- Keeps a 3 mm fibre cable from kinking where it leaves a metal plug head. The cable may be led off in any direction, round a 40 mm radius.
- Datum: the cable's axis, with y = 0 at the plug's stop face and the cable toward +y; mm.
- Head: split along the axis and closed over the part. It has a chamber 6.4 diameter from y = 3.8 to 7.6, then a 5.0 hole. The rear face is at y = 10.4.
- Crimp ring on the cable, inside the part: 3.9 diameter to y = 8.2, falling to 3.5 at y = 8.8, ending at y = 11.7.
- Rails beside it leave 6.0 of width as far as y = 16. A pull tab passes 4.0 above the axis.
- Must end before y = 55.
- Indoor air, 0 to 70 °C; 200,000 pieces a year.

Bending has to start gently and in every direction, which suits a soft, tapered sleeve. It is injection moulded in TPE, with a core pin for the bore.

A lip 6.2 across and 1.0 long sits in the head's chamber. It stands 0.6 a side over the 5.0 neck, so the closed head traps it without glue. Inside, the bore follows the two steps of the crimp ring and then narrows to the cable's 3.0.

Outside, the boot tapers from 5.7 at the head, which clears the rails by 0.15 a side, to 4.4 at y = 45.5. Wall and stiffness fall toward the tip.

Eleven pairs of slots, 0.8 wide at 2.15 pitch, make it flexible from y = 21 on. Each pair leaves two bridges 1.4 wide, and successive pairs are turned by 90°, so no direction stays stiff. All of them open along the pull of a two-part mould. The 40 mm bend is to be tested.

The part in CadQuery (millimetres):

```python
"""Boot. The cable's axis lies at z = 5.2; y = 0 is the plug's stop face."""

import cadquery as cq

HEAD_L = 10.4
KEY_L = 8.6
SPLIT_Z = 5.2
WALL = 1
CABLE_D = 3
ANCHOR_Y = 1.8
BARREL_L = 6.4
RING_WALL = 0.4
YARN_T, JACKET_SQUEEZE, STEP_L = 0.05, 0.15, 0.6  # the ring's second step closes on the jacket
BOOT_END_Y, BOOT_D, BOOT_TIP_D = 45.5, 5.7, 4.4
BOOT_LIP_D, BOOT_NECK_D, BOOT_LIP_Y = 6.2, 5, KEY_L - 2 * WALL
SLOT_Y, SLOT_PITCH, SLOTS, SLOT_W, SLOT_BRIDGE = 21.3, 2.15, 11, 0.8, 1.4


def boot_bore():
    """The boot's bore (radius, y): over the crimp ring's two steps, then tapering onto the cable."""
    land, jacket, step_y = CABLE_D / 2 + YARN_T, CABLE_D / 2 - JACKET_SQUEEZE, ANCHOR_Y + BARREL_L
    front, rear = (land + RING_WALL, step_y), (jacket + RING_WALL, step_y + STEP_L)
    return [(front[0], BOOT_LIP_Y), front, rear, (CABLE_D / 2, BOOT_END_Y)]


profile = [
    (BOOT_LIP_D / 2, BOOT_LIP_Y),
    (BOOT_LIP_D / 2, BOOT_LIP_Y + WALL),
    (BOOT_NECK_D / 2, BOOT_LIP_Y + WALL),
    (BOOT_NECK_D / 2, HEAD_L),
    (BOOT_D / 2, HEAD_L),
    (BOOT_TIP_D / 2, BOOT_END_Y),
    *boot_bore()[::-1],
]
boot = (
    cq.Workplane("XY", origin=(0, 0, SPLIT_Z))
    .polyline(profile)
    .close()
    .revolve(360, (0, 0, 0), (0, 1, 0))
)

slot_pair = (
    cq.Workplane("XZ")
    .rarray(1, BOOT_D + SLOT_BRIDGE / 2, 1, 2)
    .box(BOOT_D, BOOT_D - SLOT_BRIDGE / 2, SLOT_W)
)
for k in range(SLOTS):  # pairs of slots, in turn upright and level
    boot = boot.cut(
        slot_pair.rotate((0, 0, 0), (0, 1, 0), 90 * (k % 2))
        .translate((0, SLOT_Y + k * SLOT_PITCH, SPLIT_Z))
    )

result = boot
```
